A 915 MHz T aerial has to be held in free air beside a drone's frame, away from wires and metal. The aerial is a 3 mm rod, 78 mm long, with a block of 12 × 4 × 5 mm at its middle. The mounting is a 3 mm plate with two 3.2 mm holes, 10 mm apart on a line parallel to the aerial and open from below; from the outer hole, the aerial's middle must lie 20 mm further outward and 16.5 mm to the rear, where the plate has already ended 5 mm behind the holes; 5.5 mm in front of them stands an arm of the frame. Loads are only wind and vibration, and 500 are wanted a year.

Plastic leaves the radio signal alone, and with such light loads printed PETG is strong enough. The part prints flat with its groove upward, so it needs no supports.

A 3 mm thick arm reaches from the foot to a rail 28 mm long and 7 mm wide. The rail holds only the aerial's middle, and the two ends stay in free air. The rod lies in a half-round groove of 3.3 mm, and its block drops into an opening through the rail that stops it sliding or turning. Two small cable ties round the rail hold it down.

The foot is 9.5 mm high. Tapping screws of 2.9 × 9.5 mm come up through the plate and bite 6.5 mm into 2.4 mm pilot holes, 8 mm deep, which leaves the top closed.

CAD program (CadQuery, mm):

```python
"""Aerial holder. An outrigger that carries the T aerial in free air. The aerial lies along x in the rail's groove, its block in the pocket; the foot is screwed to the plate's lug.
The origin is under the aerial's middle, level with the plate's top; x points outward and y to the front, so the outer hole is at (-20, 16.5).
TEE_AT, HOLDER_SCREWS and HOLDER_ACROSS are measured along and across the frame's arm from its motor axis; only their differences count here."""

import cadquery as cq

PILOT, PILOT_DEPTH = 2.4, 8  # for a 2.9 tapping screw
TEE_D = 3
TEE_BLOCK = (12, 4, 5)
TEE_AT = (-178, 35)
HOLDER_RAIL, HOLDER_STEM, HOLDER_T, HOLDER_FOOT, HOLDER_PLAY = (28, 7), 14, 3, (9, 9.5), 0.3
HOLDER_SCREWS, HOLDER_ACROSS = (-208, -198), 18.5


def outline(corners, thickness):
    """A plate through corners (x, y, radius), given anticlockwise."""
    plate = cq.Workplane("XY").polyline([(x, y) for x, y, _ in corners]).close().extrude(thickness)
    for x, y, radius in corners:
        if radius:
            plate = plate.edges("|Z").edges(cq.selectors.NearestToPointSelector((x, y, thickness / 2))).fillet(radius)
    return plate


(long, wide), stem, (foot, high) = HOLDER_RAIL, HOLDER_STEM / 2, HOLDER_FOOT
(first, second), across = [s - TEE_AT[0] for s in HOLDER_SCREWS], TEE_AT[1] - HOLDER_ACROSS

holder = outline([(-long / 2, -wide / 2, 1), (long / 2, -wide / 2, 1), (long / 2, wide / 2, 1), (stem, wide / 2, 1), (stem, wide, 3), (second + foot, across + foot / 2, 3),
                  (second, across + foot / 2, 0), (second, across - foot / 2, 0), (-stem, wide, 1), (-stem, wide / 2, 1), (-long / 2, wide / 2, 1)], HOLDER_T)
holder = holder.union(
    cq.Workplane("XY").center((first + second) / 2, across).slot2D(second - first + foot, foot).extrude(high)
)

pocket = cq.Workplane("XY", origin=(0, 0, HOLDER_T)).box(TEE_BLOCK[0] + HOLDER_PLAY, TEE_BLOCK[1] + HOLDER_PLAY, 2 * HOLDER_T)
groove = cq.Workplane("YZ", origin=(0, 0, HOLDER_T)).circle((TEE_D + HOLDER_PLAY) / 2).extrude(long / 2, both=True)
pilots = cq.Workplane("XY").pushPoints([(first, across), (second, across)]).circle(PILOT / 2).extrude(PILOT_DEPTH)

result = holder.cut(pocket).cut(groove).cut(pilots)
```
